The floor closes the robot's chassis from below, ties its four walls together and carries the battery's hatch. Datum: centre of its underside; x forward, z up, in mm.

The side walls' inner faces are at y ±120, each with M5 screws from outside at x −105, 0 and 105, z 25. The end walls stand on the floor, 10 thick with outer faces at x ±313; M5 screws enter them from below at x ±308, y −80, 0 and 80.

The battery, 276 by 188, passes through from below. Its hatch, 304 by 226, lies against the underside with M5 screws at x −115, 0 and 115, y ±104. Battery and hatch weigh 19 kg; allow 3 g, or 560 N. At x −270 a contact block sends two 23.5 bosses up at y ±32, and takes M5 screws at y ±54.

Rain gets in and must leave. Yearly need: 60.

The floor is a flat tie with a large hole, so the battery's load has to reach the side walls by a short way. I bend up a flange 260 mm long on each side, 36 mm high over all, against the side wall. The hatch nuts then sit 14 mm from its middle. Half of 560 N at 14 mm is 3.9 N m; over the 4 mm sheet, less its nut holes, that is about 6 MPa.

The opening is 280 by 192 mm, 2 mm clear of the battery all round. Self-clinching nuts sit in 6.4 mm holes for the hatch and the side screws, because nobody can hold a nut there. Slots at the ends of each bend keep the sheet from tearing.

Eight 10 mm holes let rain out, and the contact bosses get 24 mm holes.

Laser cutting and bending need no tool of their own. 5052-H32 bends well and stands the weather.

The part in CadQuery (millimetres):

```python
"""Floor."""

import math
import cadquery as cq

BOTH = (1, -1)
CLEAR = {2: 2.4, 3: 3.4, 4: 4.5, 5: 5.5, 6: 6.6, 8: 8.5}
CLINCH_D = 6.4  # hole for an M5 self-clinching nut
FRAME_X = 313
FRAME_Y = 126
FRAME_Z = 127
SIDE_T = 6
FLOOR_T = 4
BULKHEAD_T = 10
INSIDE_Y = FRAME_Y - SIDE_T
BULKHEAD_X = FRAME_X - BULKHEAD_T / 2
FLOOR_SCREW_Y = (-80, 0, 80)
FLOOR_FLANGE_L = 260
FLANGE_SCREW_X = (-105, 0, 105)
FLANGE_SCREW_Z = 152
HATCH_OPENING = (280, 192)
HATCH_SCREW_X = (-115, 0, 115)
HATCH_SCREW_Y = 104
FLOOR_DRAIN_D, FLOOR_DRAINS = 10, ((170, 90), (280, 90))
CHARGE_X = -270
CHARGE_Y = 32
CHARGE_SCREW_Y = 54
CHARGE_BOSS_D = 23.5


def four(x, y):
    return [(a * x, b * y) for a in BOTH for b in BOTH]


def bent_flange(y, t, width, length):
    """A flange bent up 90 degrees from a sheet that lies on z = 0; the inner radius is the thickness."""
    z = 2 * t  # height of the bend's axis
    mid = math.sqrt(0.5)
    return (
        cq.Workplane("YZ")
        .moveTo(y, 0)
        .threePointArc((y + 2 * t * mid, z - 2 * t * mid), (y + 2 * t, z))
        .lineTo(y + 2 * t, z + length)
        .lineTo(y + t, z + length)
        .lineTo(y + t, z)
        .threePointArc((y + t * mid, z - t * mid), (y, t))
        .close()
        .extrude(width / 2, both=True)
    )


FLOOR_BEND_Y = INSIDE_Y - 2 * FLOOR_T
FLOOR_SCREWS = [(a * BULKHEAD_X, y) for a in BOTH for y in FLOOR_SCREW_Y]
HATCH_SCREWS = [(x, s * HATCH_SCREW_Y) for s in BOTH for x in HATCH_SCREW_X]
CHARGE_SCREWS = [(CHARGE_X, s * CHARGE_SCREW_Y) for s in BOTH]

# flat sheet, with room for the flanges and relief slots at their ends
sheet = (
    cq.Workplane("XY")
    .box(2 * FRAME_X, 2 * INSIDE_Y, FLOOR_T, centered=(True, True, False))
    .faces(">Z")
    .workplane(origin=(0, 0, FLOOR_T))
    .pushPoints([(0, s * (FLOOR_BEND_Y + 10)) for s in BOTH])
    .rect(FLOOR_FLANGE_L, 20)
    .cutBlind(-FLOOR_T)
    .pushPoints(four(FLOOR_FLANGE_L / 2 + 2.5, FLOOR_BEND_Y + 5))
    .slot2D(20, 5, 90)
    .cutBlind(-FLOOR_T)
    .pushPoints(FLOOR_SCREWS + CHARGE_SCREWS)
    .hole(CLEAR[5])
    .pushPoints(HATCH_SCREWS)
    .hole(CLINCH_D)
    .pushPoints([(CHARGE_X, s * CHARGE_Y) for s in BOTH])
    .hole(CHARGE_BOSS_D + 0.5)
    .pushPoints([at for drain in FLOOR_DRAINS for at in four(*drain)])
    .hole(FLOOR_DRAIN_D)
)

hatch = cq.Workplane("XY").rect(*HATCH_OPENING).extrude(FLOOR_T).edges("|Z").fillet(8)
sheet = sheet.cut(hatch)

# flanges, with holes for clinching nuts
flange = bent_flange(FLOOR_BEND_Y, FLOOR_T, FLOOR_FLANGE_L, 28)
flange_holes = (
    cq.Workplane("XZ", origin=(0, 0, FLANGE_SCREW_Z - FRAME_Z))
    .pushPoints([(x, 0) for x in FLANGE_SCREW_X])
    .circle(CLINCH_D / 2)
    .extrude(FRAME_Y, both=True)
)

result = sheet.union(flange).union(flange.mirror("XZ")).cut(flange_holes)
```
